Three contact pins of an M8 male plug to IEC 61076-2-104 must be held and insulated by one part, in a press shop that cannot fill long glass-filled walls under 0.8 mm. From the mating face, 1.0 mm pins on a 3.4 mm circle at 0° and ±90° stand free in a 5.5 mm cup down to 7, and their 1.5 mm solder ends begin at 23. A threaded sleeve slides on from behind and turns round the part, with a bore of 6.4 from 2.15 to 8.5 and 5.5 from there to 14.4; it pushes the part forward onto the socket's seal with up to 250 N, and the front must pass a thread core of 6.92. From 15 backward a soft grip is moulded on, which must neither turn nor come off under a 20 N pull. The plug sells 200,000 a year.

Between the 5.5 cup and the sleeve's 6.4 bore, a 6.3 journal leaves a wall of only 0.36 to 0.4. No press here fills that, so the part is moulded thick in PA6-GF30 round the pins, then skimmed outside on a lathe. A pointed tool can leave the 0.5 radius behind the rim.

The rim is 6.8 across, which passes the thread core and gives the seal a wider face. The sleeve pushes on a step from 6.3 to 5.4 at 8.5, behind the cup's floor, where the part is solid. This face has 7.4 mm² against the sleeve, so 250 N gives 34 MPa.

The cup has 0.5° of draft for its core and a 0.3 radius at the floor. On the tail, three rows of flats, 4.4 across and 1 wide, lie between the pins. They give the grip 12.8 mm² to pull on, 1.6 MPa at 20 N, and stop it turning.

The part in CadQuery (millimetres):

```python
"""Pin carrier."""

import math

import cadquery as cq

DRAFT = 0.5
PIN_D = 1
PIN_CIRCLE = 3.4
PIN_ANGLES = {"1": -90, "3": 90, "4": 0}
RIM_D, RIM_L, RIM_CHAMFER, CUP_D = 6.8, 2.1, 0.2, 5.5  # the rim passes the socket's thread core of 6.92
CUP_L, CUP_R, RIM_ROOT_R, JOURNAL_D = 7, 0.3, 0.5, 6.3
RIM_END = RIM_L - (RIM_D - JOURNAL_D) / 2  # from here the rim slopes down to the journal
SHOULDER_Z, CARRIER_D, CARRIER_L = 8.5, 5.4, 23  # the sleeve pushes on this solid shoulder, behind the cup
ANCHOR_ZS, ANCHOR_W, ANCHOR_FLATS = (17, 19, 21), 1, 4.4
PINS = [
    (PIN_CIRCLE / 2 * math.cos(math.radians(angle)), PIN_CIRCLE / 2 * math.sin(math.radians(angle)))
    for angle in PIN_ANGLES.values()
]

root_t = RIM_ROOT_R * math.tan(math.radians(45 / 2))  # from the root's corner to the ends of its arc
root_d = root_t * math.sqrt(0.5)
carrier = (
    cq.Workplane("XZ")
    .lineTo(RIM_D / 2, 0)
    .lineTo(RIM_D / 2, RIM_END)
    .lineTo(JOURNAL_D / 2 + root_d, RIM_L - root_d)
    .tangentArcPoint((JOURNAL_D / 2, RIM_L + root_t), relative=False)
    .lineTo(JOURNAL_D / 2, SHOULDER_Z)
    .lineTo(CARRIER_D / 2, SHOULDER_Z)
    .lineTo(CARRIER_D / 2, CARRIER_L)
    .lineTo(0, CARRIER_L)
    .close()
    .revolve(360, (0, 0), (0, 1))
    .faces("<Z")
    .edges()
    .chamfer(RIM_CHAMFER)
)

mouth_r = CUP_D / 2 + CUP_L * math.tan(math.radians(DRAFT))
cup = (
    cq.Workplane("XZ")
    .polyline([(0, 0), (mouth_r, 0), (CUP_D / 2, CUP_L), (0, CUP_L)])
    .close()
    .revolve(360, (0, 0), (0, 1))
    .faces(">Z")
    .edges()
    .fillet(CUP_R)
)
carrier = carrier.cut(cup)

for z in ANCHOR_ZS:  # flats between the pins key the overmould
    anchor = (
        cq.Workplane("XY", origin=(0, 0, z))
        .circle(RIM_D / 2)
        .polygon(4, ANCHOR_FLATS * math.sqrt(2))
        .extrude(ANCHOR_W / 2, both=True)
    )
    carrier = carrier.cut(anchor)

pins = cq.Workplane("XY").pushPoints(PINS).circle(PIN_D / 2).extrude(CARRIER_L)
result = carrier.cut(pins)
```
